When our circuit breaker opens, a 6 mm thick steel horn on the linkage runs against a hydraulic damper. The damper's rod may only be pushed straight, yet the horn slides 7.5 mm sideways during the 12 mm damping stroke. Please design the piece between them.

The datum is the plane where the horn comes to rest. Behind it lies a steel guide bore, Ø16 and 20 mm long, which opens into a Ø18.5 chamber. The rod's Ø16 cap ends 35 mm behind the datum when pressed home, and 23 mm behind it when the damper is extended. The piece must follow the rod out and must not fall from the guide.

The damper takes 50 J over its stroke, a mean of 4.2 kN. With greased faces, count on friction of 0.15. It works indoors, at every opening. Quantity: 600 a year.

The horn drags sideways with 0.15 × 4.2 kN, about 625 N. This plunger passes that drag to the guide bore, so the damper's rod feels only the push.

It rubs on steel at both its face and its side, so I make it of CuSn12 bronze, which runs well on greased steel. The push itself is mild: the 6 mm horn covers about 87 mm² of the face, and 4.2 kN on that is 48 MPa. It is a plain turned part.

The shank is Ø15.95, for 0.05 mm of play in the guide. The whole piece is 35 mm long, so its face is level with the datum when the rod is home. A rim at the rear, Ø18 and 2.5 mm thick, keeps it captive. With the damper extended, the rim stands 0.5 mm short of the guide's shoulder, so the rod can make its full stroke and the shank still fills all 20 mm of the guide.

CAD program (build123d, mm):

```python
"""Damper striker. Its rim keeps it in the guide. z = 0 is its face."""

from build123d import *

RUN = 0.05
FLOAT = 0.2
LEAD_IN = 1
STRIKER_D = 16
STRIKER_L = 35
STRIKER_RIM = (18, 2.5)


def outline(points, mode=Mode.ADD):
    """A polygon through the points, either way round."""
    points = [Vector(*p) for p in points]
    area = sum(a.X * b.Y - a.Y * b.X for a, b in zip(points, points[1:] + points[:1]))
    Polygon(*(points if area > 0 else points[::-1]), align=None, mode=mode)


def half_section(points):
    """A closed (radius, z) outline to revolve."""
    with BuildSketch(Plane.XZ) as section:
        outline(points)
    return section.sketch


def stepped(start, steps, bore=0, edge=0.5):
    """Half section of a shaft from z = start through steps of (diameter, up to z), with chamfered ends and a lead-in to each press seat."""
    points, z = [], start
    for k, (diameter, end) in enumerate(steps):
        before, behind = [LEAD_IN * (0 <= j < len(steps) and 0 < diameter - steps[j][0] < FLOAT) for j in (k - 1, k + 1)]
        points += [(diameter / 2, z + before), (diameter / 2, end - behind)]
        z = end
    (r0, z0), (r1, z1) = points[0], points[-1]
    if edge:
        points = [(r0 - edge, z0), (r0, z0 + edge), *points[1:-1], (r1, z1 - edge), (r1 - edge, z1)]
    return half_section([(bore / 2, z0), *points, (bore / 2, z1)])


section = stepped(0, [(STRIKER_D - RUN, STRIKER_L - STRIKER_RIM[1]), (STRIKER_RIM[0], STRIKER_L)])

with BuildPart() as piece:
    revolve(section, Axis.Z)

result = piece.part
```
